The shaft of a servo motor, 3000 rpm. Datum: axis and mounting face, z rearward, in mm.
- Coupling: 14 k6 from -30 to 0, DIN 748, smooth; M5 centre thread, DIN 332-D.
- Front bearing: bore 17, z 8 to 20, held both ways. Whatever holds its front enters through a 24 opening that ends at z 5, with a 0.7 chamfer at its back from z 4.3 on.
- Rear bearing: bore 12, z 141 to 151, pressed on from the rear.
- Rotor: three packs, bore 20, each 25 long, from z 38 to 113. Each has a tab 2.9 wide reaching in to radius 8.6; the tabs stand 130° apart. A 4 mm disc, bore 20, lies at each end. All go on from the rear.
- Encoder hub: 1:10 taper, 9.25 at its mouth at z 162; M5 screw reaching about 21 in.
- Loads: 300 N across the tip, 1400 N rearward during fitting, 9.2 N m.
- 10,000 a year.

Bending is worst at the undercut behind the coupling seat, 13.6 across: 300 N × 30 mm / 247 mm³ = 36 MPa. Plain C45 is ample, turned from bar with the seats ground.

A 22 collar from z 20 to 34 separates the two ends. The front bearing stops against it from one side, the rotor from the other. Behind it the diameters only fall, 20.04, 16, 12.01 and 11.8, so everything goes on from the rear; packs, discs and bearing are pressed.

In front of the bearing, a 16.2 groove takes a retaining ring. Fitting puts 1400 N on 21 mm² of groove wall, or 66 MPa. The shaft is only 16 across up to z 5.3, so the ring, 1 thick, has reached the chamfer at the opening's back before it has to spread to 17.

Three keyways, 3 wide and open to the rear, lie 130° apart and set the packs' angles. The taper leaves a wall of about 1.3 mm at the rear end, which limits how hard the hub may be drawn in.

CAD program (FreeCAD, mm):

```python
"""Shaft."""

from math import radians, tan

import FreeCAD as App
import Part
from FreeCAD import Vector

LEAD_IN = 0.5
FRONT_BEARING, FRONT_BEARING_AT = (17, 24.4, 40, 12), 8
REAR_BEARING, REAR_BEARING_AT = (12, 18.4, 32, 10), 141
FRONT_BEARING_END = FRONT_BEARING_AT + FRONT_BEARING[3]
REAR_BEARING_END = REAR_BEARING_AT + REAR_BEARING[3]
SHAFT_RING_T, SHAFT_GROOVE_D, SHAFT_GROOVE_W, SHAFT_GROOVE_EDGE = 1, 16.2, 1.1, 1.2  # DIN 471, 17
SHAFT_RING_AT = FRONT_BEARING_AT - SHAFT_RING_T
SHAFT_GROOVE = (SHAFT_RING_AT, SHAFT_RING_AT + SHAFT_GROOVE_W)
SHEET, SHEETS = 0.5, 150
STACK_AT, STACK_L = 38, SHEET * SHEETS
STACK_END = STACK_AT + STACK_L
POLES, ROWS, ROW_SKEW = 8, 3, -5
CORE_BORE = 20
KEYWAY_W = 3
KEYWAY_FLOOR = 8.4
ROW_TURN = 3 * 360 / POLES + ROW_SKEW
DISC_T = 4
END_D = 14.006
END_L, END_CHAMFER = 30, 0.8
END_TAP, END_SINK_D = (5, 4.2, 12.5, 17), 6.6
LAND_D = 16
LAND_END = SHAFT_RING_AT - SHAFT_GROOVE_EDGE - LEAD_IN  # the retaining ring's lugs are in the chamfer at the back of the 24 opening before it spreads to 17
UNDERCUT = [(END_D / 2, -2), (END_D / 2 - 0.2, -1.25), (END_D / 2 - 0.2, 0)]  # DIN 509 form E
BEARING_GRIP, CORE_GRIP = 0.01, 0.04  # the seat of packs and discs gets a straight knurl too, which isn't drawn
COLLAR_D, COLLAR_END = 22, STACK_AT - DISC_T
CORE_SEAT_END = STACK_END + DISC_T + 1
KEYWAY_END = STACK_AT - 0.5  # centre of the keyways' round ends
NECK_D, STUB_D, SHAFT_END = 16, 11.8, 162
TAPER_D, TAPER, TAPER_L = 9.25, 1 / 10, 12  # the encoder's 1:10 cone
HUB_TAP = (5, 4.2, 22.5, 26)


def half_section(corners):
    """Half a section through the axis, from corners (radius, z)."""
    points = [Vector(radius, 0, z) for radius, z in corners]
    return Part.Face(Part.makePolygon([*points, points[0]]))


def turned(section):
    """The solid that a half section sweeps round the shaft's axis."""
    return section.revolve(Vector(0, 0, 0), Vector(0, 0, 1), 360)


def band(inner_d, outer_d, start, end):
    return half_section([(inner_d / 2, start), (outer_d / 2, start), (outer_d / 2, end), (inner_d / 2, end)])


def tapped(tap):
    """Half a blind tapped hole that runs from z = 0 toward -Z, with the drill's point."""
    thread, drill, thread_depth, drill_depth = tap
    point = drill / 2 / tan(radians(70))
    return half_section([(0, 0), (thread / 2, 0), (thread / 2, -thread_depth), (drill / 2, -thread_depth), (drill / 2, -drill_depth), (0, -drill_depth - point)])


def tapped_hole(tap):
    return turned(tapped(tap))


def stepped(start, steps):
    """A shaft's contour from (diameter, end, lead-in) steps that rise from start."""
    corners, way = [], 1 if steps[0][1] > start else -1
    for diameter, end, lead_in in steps:
        corners += [(diameter / 2 - lead_in, start), (diameter / 2, start + way * lead_in), (diameter / 2, end)]
        start = end
    return corners


FRONT_STEPS = [(END_D, 0, END_CHAMFER), (LAND_D, LAND_END, 0.2), (FRONT_BEARING[0] + BEARING_GRIP, FRONT_BEARING_END, LEAD_IN), (COLLAR_D, COLLAR_END, LEAD_IN)]
REAR_STEPS = [(STUB_D, REAR_BEARING_END + 1, 0.3), (REAR_BEARING[0] + BEARING_GRIP, REAR_BEARING_AT, 0.1), (NECK_D, CORE_SEAT_END, LEAD_IN), (CORE_BORE + CORE_GRIP, COLLAR_END, LEAD_IN)]


def without_repeats(corners):
    return [b for a, b in zip([None, *corners], corners) if a is None or abs(a[0] - b[0]) + abs(a[1] - b[1]) > 0.02]


def keyway():
    """A keyway on the +X side, with a round front end."""
    side, rear = KEYWAY_W / 2, CORE_SEAT_END + KEYWAY_W
    a, b = Vector(KEYWAY_FLOOR, -side, KEYWAY_END), Vector(KEYWAY_FLOOR, side, KEYWAY_END)
    c, d = Vector(KEYWAY_FLOOR, side, rear), Vector(KEYWAY_FLOOR, -side, rear)
    front = Part.Arc(a, Vector(KEYWAY_FLOOR, 0, KEYWAY_END - side), b).toShape()
    sides = [Part.makeLine(b, c), Part.makeLine(c, d), Part.makeLine(d, a)]
    return Part.Face(Part.Wire([front, *sides])).extrude(Vector(KEYWAY_W, 0, 0))


shaft = turned(half_section(without_repeats([(0, -END_L), *stepped(-END_L, FRONT_STEPS), *reversed(stepped(SHAFT_END, REAR_STEPS)), (0, SHAFT_END)])))
shaft = shaft.cut(turned(band(SHAFT_GROOVE_D, COLLAR_D, *SHAFT_GROOVE)))
shaft = shaft.cut(turned(half_section([*UNDERCUT, (LAND_D / 2, 0), (LAND_D / 2, UNDERCUT[0][1])])))

# a keyway for each rotor pack, open toward the rear
for row in range(ROWS):
    shaft = shaft.cut(keyway().rotated(Vector(0, 0, 0), Vector(0, 0, 1), row * ROW_TURN))

end_hole = tapped_hole(END_TAP)
end_hole.Placement = App.Placement(Vector(0, 0, -END_L), App.Rotation(Vector(1, 0, 0), 180))
shaft = shaft.cut(end_hole)
shaft = shaft.cut(Part.makeCone(END_SINK_D / 2, 0, END_SINK_D / 2 / tan(radians(30)), Vector(0, 0, -END_L)))

# cone and thread for the encoder's hub
shaft = shaft.cut(tapped_hole(HUB_TAP).translated(Vector(0, 0, SHAFT_END)))
shaft = shaft.cut(Part.makeCone((TAPER_D - TAPER * TAPER_L) / 2, TAPER_D / 2, TAPER_L, Vector(0, 0, SHAFT_END - TAPER_L)))

result = shaft.removeSplitter()
Part.show(result)
```
